The steering angle of a driverless truck is read by a multiturn encoder that is geared to the steering's ring gear. Design the small gear on the encoder's shaft. The ring gear has 100 teeth, module 2.5, 20° pressure angle, thinned by 0.15 mm, and is 20 mm high; its lower face is the datum. The shaft stands 150 mm from the ring's axis. It is 10 mm in diameter, ends level with the datum, has a flat 4.5 mm from its axis, and meets a 14 mm shoulder 22 mm up. The ring turns ±90° at up to 90°/s. The gear drives only the encoder's bearing friction, and the reading should be good to 0.5°. There is some dust but no oil. 200 a year.

Centres of 150 mm and module 2.5 leave one tooth count: 2 x 150 / 2.5 - 100 = 20. The encoder then makes 1.25 turns each way, which a multiturn type can follow.

The load is next to nothing and there is no oil, so the gear is acetal, which runs dry on steel. It is turned from rod and hobbed. The teeth need only 12 of the ring's 20 mm. Above them a 26 mm hub rises to the shaft's shoulder at 22 mm and passes the ring's tips with 9.5 mm to spare. It takes an M4 set screw at 17 mm, clear of the teeth, which bears on the flat.

These teeth are thinned by 0.15 mm too. The play of 0.3 mm at the ring's 125 mm pitch radius is 0.14°, well inside the allowance.

The model, in FreeCAD:

```python
"""Encoder pinion."""

import math
import FreeCAD as App
import Part
from FreeCAD import Vector


def sin(a): return math.sin(math.radians(a))


def cos(a): return math.cos(math.radians(a))


def polar(r, a): return Vector(r * cos(a), r * sin(a), 0)


MODULE = 2.5
PINION_TEETH = 20
FACE = 20
BACKLASH = 0.15
ENCODER_FACE, ENCODER_HUB, ENCODER_GRUB_Z = 12, 26, 17


def turned(profile):
    """A section of (diameter, z) corners, revolved about z."""
    points = [Vector(d / 2, 0, z) for d, z in profile]
    section = Part.Face(Part.makePolygon(points + points[:1]))
    return section.revolve(Vector(0, 0, 0), Vector(0, 0, 1), 360)


def gear_sketch(teeth):
    """Involute teeth of 20 degrees, one centred on +x."""
    pitch, step = MODULE * teeth / 2, 360 / teeth
    base, root, tip = pitch * cos(20), pitch - 1.25 * MODULE, pitch + MODULE
    involute = lambda r: math.degrees(math.sqrt(max(r / base, 1) ** 2 - 1) - math.acos(min(base / r, 1)))
    half = lambda r: step / 4 - math.degrees(BACKLASH / 2 / pitch) + involute(pitch) - involute(r)
    radii = [max(base, root) + (tip - max(base, root)) * k / 4 for k in range(5)]
    edges = []
    for a in (step * k for k in range(teeth)):
        for side in (-1, 1):
            flank = Part.BSplineCurve()
            flank.interpolate([polar(r, a + side * half(r)) for r in radii])
            edges.append(flank.toShape())
            if base > root:
                edges.append(Part.LineSegment(polar(root, a + side * half(root)),
                                              polar(base, a + side * half(base))).toShape())
        edges.append(Part.Arc(polar(tip, a - half(tip)), polar(tip, a), polar(tip, a + half(tip))).toShape())
        edges.append(Part.Arc(polar(root, a + half(root)), polar(root, a + step / 2),
                              polar(root, a + step - half(root))).toShape())
    return Part.Face(Part.Wire(Part.sortEdges(edges)[0]))


def make_pinion(bore, face):
    pinion = gear_sketch(PINION_TEETH).extrude(Vector(0, 0, face))
    pinion = pinion.fuse(Part.makeCylinder(ENCODER_HUB / 2, FACE + 2)).removeSplitter()
    return pinion.cut(turned([(0, 0), (bore, 0), (bore, FACE + 1.5), (bore + 1, FACE + 2), (0, FACE + 2)]))


pinion = make_pinion(10.03, ENCODER_FACE)
# grub screw hole, from the bore out through the hub wall
grub = Part.makeCylinder(4 / 2, ENCODER_HUB / 2 + 1, Vector(0, 0, ENCODER_GRUB_Z), Vector(1, 0, 0))

result = pinion.cut(grub)
Part.show(result)
```
